Two small servo motors in the robot's forearm each drive a toothed belt to the wrist. Both use the same pulley, so we need 800 a year.

The datum is the motor's front face. The shaft is 11 mm thick and ends at 30 mm, with a 4 × 4 mm key from 10 to 28 mm. The motor's mounting plate fills the first 6.35 mm, and the inside of a cover lies at 32.5 mm. The belt is HTD 5M, 9 mm wide, with its middle at 23 mm. The pulley at the wrist has 24 teeth and the drive is 1:1. That pulley guides the belt's outer edge; yours must guide the edge nearest the motor.

Torque peaks at about 1 N m and reverses constantly. Speed reaches 3,800 rpm. The pulley must not wander along the shaft.

A 1:1 drive to 24 teeth means 24 teeth here, on a tip diameter of 37.1 mm. The peak of 1 N m pulls only 1 / 0.0191 = 52 N in the belt, so 6061 aluminium is strong enough and keeps the inertia low. The blank is turned, the grooves are milled with tooth tips rounded to 0.5 mm, and the keyway is broached.

The toothed part is 11 mm wide for the 9 mm belt. One rim of 42 mm by 1.5 mm stands on the motor's side. The other end stays open, so the belt slips on from outside.

A hub of 24 mm by 8 mm faces the motor. It starts about 2 mm clear of the plate and holds an M4 set screw, which bears on the key. The key carries the reversing torque, and the screw only stops the pulley from sliding. The outer end lies at 29 mm, 3.5 mm inside the cover.

CAD program (CadQuery, mm):

```python
"""Motor pulley. Z points away from the motor; z = 0 is the rim's face on the motor's side, 16.5 mm from the motor's front face."""

import math
import cadquery as cq

KEY_DEPTHS = {3: (1.8, 1.4), 4: (2.5, 1.8), 5: (3, 2.3)}  # DIN 6885: in the shaft, in the hub
LEAD_IN = 0.5

SMALL_SHAFT = 11
BELT_MOTOR_KEY = 4
PULLEY_TEETH = 24
PULLEY = 37.1
PULLEY_GROOVE = 3.3
PULLEY_ROOT = 32.7
PULLEY_TIP = 0.5
PULLEY_RIM = 42
PULLEY_RIM_WIDTH = 1.5
PULLEY_WIDTH = 12.5
PULLEY_HUB = (24, 8)
PULLEY_SCREW = -PULLEY_HUB[1] / 2


def groove_flank():
    """Where a tooth's rounded tip leaves the crest, the arc's middle, and where it runs into the round root."""
    root, tip, reach = (PULLEY_ROOT + PULLEY_GROOVE) / 2, PULLEY / 2 - PULLEY_TIP, PULLEY_GROOVE / 2 + PULLEY_TIP
    angle = math.acos((root**2 + tip**2 - reach**2) / (2 * root * tip))
    centre = cq.Vector(tip * math.cos(angle), tip * math.sin(angle), 0)
    outward = centre.normalized()
    inward = (cq.Vector(root, 0, 0) - centre).normalized()
    ways = outward, (outward + inward).normalized(), inward
    return [centre + way * PULLEY_TIP for way in ways]


hub, shaft, crest_radius, rim = PULLEY_HUB[0] / 2, SMALL_SHAFT / 2, PULLEY / 2, PULLEY_RIM / 2
bottom = -PULLEY_HUB[1]

# Outer contour and bore, with a lead-in at both ends
pulley = (
    cq.Workplane("XZ")
    .polyline(
        [
            (hub - LEAD_IN, bottom),
            (hub, bottom + LEAD_IN),
            (hub, 0),
            (rim, 0),
            (rim, PULLEY_RIM_WIDTH),
            (crest_radius, PULLEY_RIM_WIDTH),
            (crest_radius, PULLEY_WIDTH - LEAD_IN),
            (crest_radius - LEAD_IN, PULLEY_WIDTH),
            (shaft + LEAD_IN, PULLEY_WIDTH),
            (shaft, PULLEY_WIDTH - LEAD_IN),
            (shaft, bottom + LEAD_IN),
            (shaft + LEAD_IN, bottom),
        ]
    )
    .close()
    .revolve(360, (0, 0, 0), (0, 1, 0))
)

# Belt grooves
crest, middle, flank = groove_flank()
groove = (
    cq.Workplane("XY", origin=(0, 0, PULLEY_RIM_WIDTH))
    .moveTo(rim, -crest.y)
    .lineTo(rim, crest.y)
    .lineTo(crest.x, crest.y)
    .threePointArc((middle.x, middle.y), (flank.x, flank.y))
    .threePointArc((PULLEY_ROOT / 2, 0), (flank.x, -flank.y))
    .threePointArc((middle.x, -middle.y), (crest.x, -crest.y))
    .close()
    .extrude(PULLEY_WIDTH - PULLEY_RIM_WIDTH)
)
grooves = (
    cq.Workplane("XY")
    .polarArray(0, 0, 360, PULLEY_TEETH)
    .eachpoint(lambda place: groove.val().moved(place))
)
pulley = pulley.cut(grooves)

# Keyway
keyway_top = shaft + KEY_DEPTHS[BELT_MOTOR_KEY][1]
keyway = cq.Workplane("XY", origin=(0, 0, bottom)).box(
    keyway_top, BELT_MOTOR_KEY, PULLEY_WIDTH - bottom, centered=(False, True, False)
)
pulley = pulley.cut(keyway)

# Set screw hole
set_screw_hole = cq.Workplane("YZ", origin=(0, 0, PULLEY_SCREW)).circle(4 / 2).extrude(30)
pulley = pulley.cut(set_screw_hole)

result = pulley
```
